A robot's waist is stopped at each end of its turn by a steel lever that swings against a rubber pad. One pin is the lever's pivot. An identical one, the dog, hangs from the turning part and strikes the lever.

- Both sit in blind reamed holes, 20 mm across and 24 mm deep, in iron castings, and must never work loose.
- Pivot: the lever lies on the hole's face, is 35.5 mm thick and has a 20.2 mm bore in which it must swing freely. A cover lies 36 mm above that face.
- Dog: the lever's near side is 7.5 mm from the hole's face. Other parts pass 28 mm from that face.
- Crash load, sideways: 17 kN on the dog, centred about 17 mm from its hole; about 20 kN on the pivot, centred about 13 mm out.
- The pin must not bend in a crash.
- Oil mist and dust.
- 600 a year.

Bending at the mouth of the hole decides the steel. On the dog it is 17,000 × 17 / 785 = 370 MPa, and on the pivot 20,000 × 13 / 785 = 330 MPa. Plain carbon steel would be at its yield point. Hardened and tempered 42CrMo4 yields at about twice that.

The pin is 50 mm long: 24 in the casting and 26 outside. The dog then overlaps the lever by 18.5 mm and still clears the parts below by 2 mm. The pivot fills most of the lever's bore and stays under the cover.

It is 20.05 mm in diameter over its whole length. That presses it firmly into a reamed hole without screws or glue, and leaves 0.15 mm of play in the lever. Both ends have the same 1 mm chamfer, so it can go in either way round. It is turned and parted off the bar, hardened, then ground, because the press fit needs a closer diameter than turning and hardening leave.

The model, in OpenSCAD:

```openscad
// Waist stop pin. It stands on the end that sits in the casting, so the hole's face is at Z = 24.

$fn = 96;

DOG_D = 20;
DOG_L = 50;
DOG_PRESS = 0.05;
CHAMFER = 1;

module waist_stop_pin() {
    r = (DOG_D + DOG_PRESS) / 2;
    rotate_extrude()
        polygon([
            [0, 0],
            [r - CHAMFER, 0],
            [r, CHAMFER],
            [r, DOG_L - CHAMFER],
            [r - CHAMFER, DOG_L],
            [0, DOG_L]
        ]);
}

waist_stop_pin();
```
